Backbone of a child's prosthetic forearm, between socket and hand. Datum: rear face, z = 0, on the axis.

- Rear port: spigot with 21 mm neck, four lugs 24.6 across and 3 thick, 8.7 deep (one 36° wide, three 28°); 45° twist; four M4 plungers at radius 15.5.
- Front port at z = 122: the same with 18 and 21.6 mm; two M4 plungers at radius 8.5. A 3 mm wide key rises 1.8 mm above the wide lug.
- Motor 24 x 24 x 72, front at z = 100; its side lug is pinned along x at y = 16, z = 49 and 73.
- Shaft bush 10 x 8 long, z = 105 to 113.
- Board 36.6 along x and 27 along y, at z = 13.4; screws at x, y = 14, 7 and -14, -7.
- Spring contacts, four in a row along x at each port: under the board at 2.54 mm pitch, centred on x = 3.8, y = 0, through the rear port's floor; in the front port's floor at 2 mm pitch, centred on x = 0, y = -7.1, with a lead to the board along the -y rail.
- Brick platforms bear at x = ±7.8, with screws at y = ±16.2, z = 37 and 85.
- Brick-pin holes, 4.9 mm, along x at y = ±16, z = 118.
- Two side covers, removable.
- 50 N along x at z = 138; 50 a year.

The 24 mm motor can't pass a port made for a 21 mm neck, so the frame is open on both x sides: two rails at ±y, with a port at each end. Motor and board go in sideways.

Sintered PA12 forms the ports' hidden grooves, the ledges for the covers' barbs and a lead channel in one piece, which milling could hardly reach. Only the bush's seat and the brick-pin holes are reamed.

The rails are 15.6 mm wide under the covers and 10 mm where they show. Gussets thicken them beside the board, the weakest section: 50 N x 127 mm over about 430 mm³ gives 15 MPa.

Each groove begins with a ramp that draws the spigot in, and ends at a wall. A 3.5 mm wide pocket in the front ledge takes the key. The plungers' holes are printed at 3.4 mm, and the M4 bodies form their own thread. Rounded ears at the front carry the brick pins.

The part in FreeCAD (millimetres):

```python
"""Frame."""

import math
import FreeCAD as App
import Part
from FreeCAD import Vector

GAP = 0.15  # seam between printed pieces
LEAD_IN = 0.3  # chamfer on turned ends and bores
RUN = 0.3  # room round printed pieces that move
RETAINER = 0.04  # the play of a seat with retaining compound
BRICK_PITCH, BRICK_WALL = 8, 7.8
PIN_HOLE_D, PIN_RECESS_D, PIN_RECESS_DEPTH = 4.9, 6.2, 0.8
PIN_LIP_D = 5.6  # room for the lip at a pin's end
TAPPING_PILOT = 1.7
REAR_LOCK_R, FRONT_LOCK_R = 10.5, 9
LOCK_DEPTH, LOCK_TURN, LOCK_PLAY, LOCK_END_PLAY = 9, 45, 0.2, 0.3  # the plungers hold the lugs on their ledges, and the end play open
LUG_HEIGHT, LUG_THICK, REAR_LUG_FILLET, FRONT_LUG_FILLET = 1.8, 3, 1.1, 0.8
RAMP_L, RAMP_H = 2.4, 0.6  # the twist draws the spigot in against the plungers
LOCK_LUGS = ((0, 36), (90, 28), (180, 28), (270, 28))  # angle and width; the wide one is the key
SPIGOT_END = LOCK_END_PLAY - LOCK_DEPTH
PLUNGER_D = 4
PLUNGER_PILOT = 0.85 * PLUNGER_D  # the plunger forms its own thread in the nylon
REAR_LOCK_ROLL = 25  # turns the whole rear lock, so that its plungers can be screwed in from between the rails, and their balls clear the screw heads in the spigot's flange
REAR_DETENT_R, REAR_DETENT_ANGLES = 15.5, (25, 75, 202, 252)  # about 1.5 N m to unlock, twice what the wrist passes
FRONT_DETENT_R, FRONT_DETENT_ANGLES = 8.5, (90, 180)  # they take up the play, and the latch holds the lock
KEY_XS = (4.6, 10.6)
KEY_RISE = 1.8
KEY_POCKET_W = 3.5
CONTACTS, REAR_CONTACT_PITCH, FRONT_CONTACT_PITCH, FRONT_CONTACT_Y = 4, 2.54, 2, -7.1
CONTACT_H = 4.65
FOREARM_L, COLLAR_L, COVER_END, COVER_WALL = 122, 5.3, 120, 1.7
FOREARM_SKIN = ((0, 19.8, 20), (10, 20.8, 21.4), (20, 21.6, 22.6), (30, 22.3, 23.7), (40, 22.8, 24.5), (50, 23, 24.9), (60, 23.1, 25), (70, 22.9, 24.6),
                (80, 22.5, 24), (90, 21.9, 23.3))
COVER_NOSE = ((98, 21, 22.6), (104, 19.9, 21.3), (109, 18.4, 18.4), (114, 16.6, 15.4), (COVER_END, 14.7, 14.4))
RAIL_NOSE = ((100, 21, 22.4), (111, 20, 21.4), (FOREARM_L, 19, 20.7))
RAIL_HALF, EAR_HALF, EAR_RAMP = 5, 6.5, (104, 112)
EAR_Y, EAR_Z = 2 * BRICK_PITCH, 118
NOSE_RING_R = 14.3
REAR_PORT_R, REAR_PORT_L, FRONT_PORT_R, BULKHEAD_Z = 18.2, 11, 12.4, 104
BOARD_BAY, MOTOR_BAY = (14, 24), 12.3  # half widths of the frame's window, and the end of the board's part
SPINE_HALF, SPINE_END = BRICK_WALL, 112
LEAD_WAY_W, LEAD_WAY_DEPTH = 5, 2  # channel in one rail for the front port's lead
PLATFORM_Z = 61
SADDLE_SPAN = 48
SADDLE_SCREW_Y = 16.2
SNAP_ZS, SNAP_L, SNAP_X, SNAP_BARB = (30, 90), 6, 6.3, 0.6  # four barbs hold each cover under ledges of the rails
MOTOR_PIN_Y = 2 * BRICK_PITCH
MOTOR_PIN_SPAN = 3 * BRICK_PITCH
BUSH_D, BUSH_OUTER_D, BUSH_L = 8, 10, 8
BUSH_SEAT_D = BUSH_OUTER_D + RETAINER
FOREARM_BOARD_Z = CONTACT_H - SPIGOT_END
FOREARM_BOARD_SCREWS = ((14, 7), (-14, -7))
GLUE = 0.08
FAR = 200
X, Z = Vector(1, 0, 0), Vector(0, 0, 1)


def polar(r, angle):
    return r * math.cos(math.radians(angle)), r * math.sin(math.radians(angle))


def polygon(points):
    """A face with straight sides."""
    return Part.Face(Part.makePolygon(points + points[:1]))


def across(outline, x0, x1):
    """A prism along X, over an outline of Y and Z."""
    return polygon([Vector(x0, y, z) for y, z in outline]).extrude(Vector(x1 - x0, 0, 0))


def lofted(rows, seam):
    """A smooth body through elliptic rows of z, half size in X, and lowest and highest Y."""
    steps = 16
    circle = [polar(1, seam + 360 * k / steps) for k in range(steps)]
    wires = []
    for z, a, y0, y1 in rows:
        curve = Part.BSplineCurve()
        curve.interpolate(Points=[Vector(a * u, (y0 + y1 + (y1 - y0) * v) / 2, z) for u, v in circle], PeriodicFlag=True,
                          Parameters=[float(k) for k in range(steps + 1)])
        wires.append(Part.Wire([curve.toShape()]))
    return Part.makeLoft(wires, True, False, False, 8)


def lugged(r, outer, spans, root):
    """A circle with a lug over each span of angles."""
    lean = math.degrees(math.asin(root / (r + root)))  # from a lug's side to the centre of its root fillet
    reach = math.sqrt((r + root) ** 2 - root ** 2)  # where the fillet meets the lug's side

    def at(radius, angle):
        return Vector(*polar(radius, angle))

    edges = []
    for k, (start, end) in enumerate(spans):
        following = spans[k + 1][0] if k + 1 < len(spans) else spans[0][0] + 360
        start_mid = at(r + root, start - lean) + at(root, start + 135 - lean / 2)
        end_mid = at(r + root, end + lean) + at(root, end + 225 + lean / 2)
        edges += [
            Part.Arc(at(r, start - lean), start_mid, at(reach, start)).toShape(),
            Part.LineSegment(at(reach, start), at(outer, start)).toShape(),
            Part.Arc(at(outer, start), at(outer, (start + end) / 2), at(outer, end)).toShape(),
            Part.LineSegment(at(outer, end), at(reach, end)).toShape(),
            Part.Arc(at(reach, end), end_mid, at(r, end + lean)).toShape(),
            Part.Arc(at(r, end + lean), at(r, (end + following) / 2), at(r, following - lean)).toShape(),
        ]
    return Part.Face(Part.Wire(edges))


LUG_SPANS = [(angle - width / 2, angle + width / 2) for angle, width in LOCK_LUGS]
REAR_DETENTS = [polar(REAR_DETENT_R, angle) for angle in REAR_DETENT_ANGLES]
FRONT_DETENTS = [polar(FRONT_DETENT_R, angle) for angle in FRONT_DETENT_ANGLES]


def port(r, root):
    """The room for a spigot: bore, entry slots, and grooves that begin with a ramp and end at the stops."""
    bore, outer, ledge = r + LOCK_PLAY, r + LUG_HEIGHT + LOCK_PLAY, SPIGOT_END + LUG_THICK
    slots = [(start - LOCK_TURN - 0.2, end - LOCK_TURN + 2) for start, end in LUG_SPANS]
    grooves = [(start - LOCK_TURN - 0.2, end + 0.2) for start, end in LUG_SPANS]
    bottom = Vector(0, 0, -LOCK_DEPTH)
    room = lugged(bore, outer, slots, root).translated(bottom).extrude(Vector(0, 0, LOCK_DEPTH))
    turn = lugged(bore, outer, grooves, root).translated(bottom).extrude(Vector(0, 0, LOCK_DEPTH + ledge))
    ramp = across([(-RAMP_L / 2, ledge - 0.5), (RAMP_L, ledge - 0.5), (RAMP_L, ledge), (-RAMP_L / 2, ledge + 1.5 * RAMP_H)], r - 1, outer + 0.1)
    ramps = [ramp.rotated(Vector(), Z, end) for _, end in slots]
    # the cone's seam lies in the first slot
    mouth = Part.makeCone(bore, bore + 0.5, 0.5, Vector(0, 0, -0.5)).rotated(Vector(), Z, sum(slots[0]) / 2)
    return room.fuse(turn).fuse(ramps).fuse(mouth).removeSplitter()


REAR_LOCK = App.Placement(Vector(), App.Rotation(Z, REAR_LOCK_ROLL) * App.Rotation(X, 180))
PORT_FLOOR_Z, FRONT_CONTACT_Z = FOREARM_L - LOCK_DEPTH, FOREARM_L + SPIGOT_END - CONTACT_H
SADDLE_ZS = [PLATFORM_Z + side * SADDLE_SPAN / 2 for side in (-1, 1)]
MOTOR_PIN_ZS = [PLATFORM_Z + side * MOTOR_PIN_SPAN / 2 for side in (-1, 1)]


def forearm_body(nose, wall=0):
    rows = [(z, a - wall, wall - b, b - wall) for z, a, b in FOREARM_SKIN + nose]
    return lofted(rows, 90)


def frame_side():
    """Collar, rail and ear as seen along Y, drawn through the whole arm."""
    half = [(FAR, -1), (FAR, COLLAR_L), (RAIL_HALF, COLLAR_L), (RAIL_HALF, EAR_RAMP[0]), (EAR_HALF, EAR_RAMP[1]), (EAR_HALF, FOREARM_L + 1)]
    outline = half + [(-x, z) for x, z in half[::-1]]
    side = polygon([Vector(x, -FAR, z) for x, z in outline]).extrude(Vector(0, 2 * FAR, 0))
    corners = [e for e in side.Edges if abs(abs(e.CenterOfMass.x) - RAIL_HALF) < 0.01 and abs(e.CenterOfMass.z - COLLAR_L) < 0.01]
    return side.makeFillet(1.5, corners)


def barb_y(z):
    """How far a cover's barb reaches in, under the ledge of the rail."""
    a, b = next((a - COVER_WALL - RUN, b - COVER_WALL - RUN) for row, a, b in FOREARM_SKIN if row == z)
    return b * math.sqrt(1 - ((SNAP_X + GAP) / a) ** 2) - SNAP_BARB


window = [(BOARD_BAY[0], REAR_PORT_L), BOARD_BAY, (MOTOR_BAY, BOARD_BAY[1] + 2), (MOTOR_BAY, BULKHEAD_Z)]
ear_r = FOREARM_L - EAR_Z

spine = forearm_body(COVER_NOSE, COVER_WALL + RUN)
spine = spine.common(Part.makeBox(2 * SPINE_HALF, FAR, SPINE_END - REAR_PORT_L, Vector(-SPINE_HALF, -FAR / 2, REAR_PORT_L)))
for side in (1, -1):
    for z in SNAP_ZS:
        y = side * (barb_y(z) + SNAP_L / 2 - RUN)
        spine = spine.cut(Part.makeBox(2 * (SNAP_X + GAP), SNAP_L, SNAP_L + 2 * RUN, Vector(-SNAP_X - GAP, y - SNAP_L / 2, z - SNAP_L / 2 - RUN)))

frame = forearm_body(RAIL_NOSE)
frame = frame.makeFillet(1.2, min(frame.Faces, key=lambda f: f.CenterOfMass.z).Edges)
frame = frame.common(frame_side())
frame = frame.fuse(spine)
# the rear port, and the rails' gussets; the seam lies in a rail
frame = frame.fuse(Part.makeCylinder(REAR_PORT_R, BOARD_BAY[1]).rotated(Vector(), Z, 90))
frame = frame.cut(across(window + [(-y, z) for y, z in window[::-1]], -FAR, FAR))
for side in (1, -1):  # rounds the ears
    corner = Part.makeBox(2 * FAR, 2 * ear_r, 2 * ear_r, Vector(-FAR, side * (EAR_Y + ear_r) - ear_r, EAR_Z))
    frame = frame.cut(corner.cut(Part.makeCylinder(ear_r + 0.3, 2 * FAR + 2, Vector(-FAR - 1, side * EAR_Y, EAR_Z), X)))

# the two ports
nose = [(0, BULKHEAD_Z), (FRONT_PORT_R, BULKHEAD_Z), (FRONT_PORT_R, COVER_END + GAP), (NOSE_RING_R, COVER_END + GAP),
        (NOSE_RING_R, FOREARM_L - 0.6), (NOSE_RING_R - 0.6, FOREARM_L), (0, FOREARM_L)]
frame = frame.fuse(polygon([Vector(0, r, z) for r, z in nose]).revolve(Vector(), Z, 360)).removeSplitter()
frame = frame.cut(port(REAR_LOCK_R, REAR_LUG_FILLET).transformed(REAR_LOCK.toMatrix()))
frame = frame.cut(port(FRONT_LOCK_R, FRONT_LUG_FILLET).translated(Vector(0, 0, FOREARM_L)))
# pocket for the latch's key
frame = frame.cut(Part.makeBox(KEY_XS[1] + RUN, KEY_POCKET_W, LUG_THICK + KEY_RISE + RUN, Vector(0, -KEY_POCKET_W / 2, FOREARM_L + SPIGOT_END)))
for x, y in REAR_DETENTS:
    frame = frame.cut(Part.makeCylinder(PLUNGER_PILOT / 2, REAR_PORT_L, Vector(x, y, -REAR_PORT_L)).transformed(REAR_LOCK.toMatrix()))
length, width = CONTACTS * REAR_CONTACT_PITCH + 2 * RUN, REAR_CONTACT_PITCH + 2 * RUN
frame = frame.cut(Part.makeBox(length, width, REAR_PORT_L, Vector((CONTACTS - 1) * REAR_CONTACT_PITCH / 2 - length / 2, -width / 2, REAR_PORT_L / 2)))
for x, y in FRONT_DETENTS:
    frame = frame.cut(Part.makeCylinder(PLUNGER_PILOT / 2, PORT_FLOOR_Z - BULKHEAD_Z, Vector(x, y, BULKHEAD_Z)))
frame = frame.cut(Part.makeCylinder(BUSH_SEAT_D / 2, BUSH_L, Vector(0, 0, PORT_FLOOR_Z - BUSH_L)))
frame = frame.cut(Part.makeCone(BUSH_SEAT_D / 2, BUSH_SEAT_D / 2 + LEAD_IN, LEAD_IN, Vector(0, 0, PORT_FLOOR_Z - LEAD_IN)))
frame = frame.cut(Part.makeCylinder(BUSH_D / 2 + RUN, PORT_FLOOR_Z - BULKHEAD_Z, Vector(0, 0, BULKHEAD_Z)))
length, width = CONTACTS * FRONT_CONTACT_PITCH + 2 * GLUE, FRONT_CONTACT_PITCH + 2 * GLUE
frame = frame.cut(Part.makeBox(length, width, PORT_FLOOR_Z - FRONT_CONTACT_Z, Vector(-length / 2, FRONT_CONTACT_Y - width / 2, FRONT_CONTACT_Z)))
floor, tails, contacts = -MOTOR_BAY - LEAD_WAY_DEPTH, FRONT_CONTACT_Y + 0.6, FRONT_CONTACT_Z
# room under the front contacts for their tails and joints; the strip stands on the ledge beside it
frame = frame.cut(across([(tails, BULKHEAD_Z - 1), (tails, contacts + 0.5), (FRONT_CONTACT_Y - 1.6, contacts + 0.5), (1 - MOTOR_BAY, BULKHEAD_Z + 1.5),
                          (1 - MOTOR_BAY, BULKHEAD_Z - 1)], -length / 2, length / 2))
# way of the front port's lead
frame = frame.cut(across([(tails, BOARD_BAY[1] - 1), (tails, BULKHEAD_Z + 2), (1 - MOTOR_BAY, BULKHEAD_Z + 2), (floor, BULKHEAD_Z),
                          (floor, BOARD_BAY[1] - 1)], -LEAD_WAY_W / 2, LEAD_WAY_W / 2))

# board posts, and the pocket that the motor is pinned in
for x, y in FOREARM_BOARD_SCREWS:
    frame = frame.fuse(Part.makeCylinder(2.4, FOREARM_BOARD_Z - REAR_PORT_L, Vector(x, y, REAR_PORT_L)))
    frame = frame.cut(Part.makeCylinder(TAPPING_PILOT / 2, 6.5, Vector(x, y, FOREARM_BOARD_Z - 6.5)))
height = MOTOR_PIN_SPAN + BRICK_WALL + 2 * RUN
frame = frame.cut(Part.makeBox(SPINE_HALF, MOTOR_PIN_Y + BRICK_WALL / 2 + RUN - MOTOR_BAY, height, Vector(0, MOTOR_BAY, PLATFORM_Z - height / 2)))
for z in MOTOR_PIN_ZS:
    frame = frame.cut(Part.makeCylinder(PIN_HOLE_D / 2, BRICK_WALL, Vector(-BRICK_WALL, MOTOR_PIN_Y, z), X))
    frame = frame.cut(Part.makeCylinder(PIN_RECESS_D / 2, PIN_RECESS_DEPTH, Vector(-PIN_RECESS_DEPTH, MOTOR_PIN_Y, z), X))
    frame = frame.cut(Part.makeCylinder(PIN_LIP_D / 2, PIN_RECESS_DEPTH, Vector(-BRICK_WALL, MOTOR_PIN_Y, z), X))

# pin holes in the ears, each face with a groove of its own for the pin's lip, and the platforms' screws
lip_x = EAR_HALF + PIN_RECESS_DEPTH - BRICK_WALL
for y in (EAR_Y, -EAR_Y):
    frame = frame.cut(Part.makeCylinder(PIN_HOLE_D / 2, 2 * EAR_HALF, Vector(-EAR_HALF, y, EAR_Z), X))
    for side in (1, -1):
        inward = Vector(-side, 0, 0)
        frame = frame.cut(Part.makeCylinder(PIN_RECESS_D / 2, PIN_RECESS_DEPTH, Vector(side * EAR_HALF, y, EAR_Z), inward))
        frame = frame.cut(Part.makeCylinder(PIN_LIP_D / 2, PIN_RECESS_DEPTH + GAP, Vector(side * lip_x, y, EAR_Z), inward))
for y in (SADDLE_SCREW_Y, -SADDLE_SCREW_Y):
    for z in SADDLE_ZS:
        frame = frame.cut(Part.makeCylinder(TAPPING_PILOT / 2, 2 * SPINE_HALF, Vector(-SPINE_HALF, y, z), X))

result = frame.removeSplitter()
Part.show(result)
```
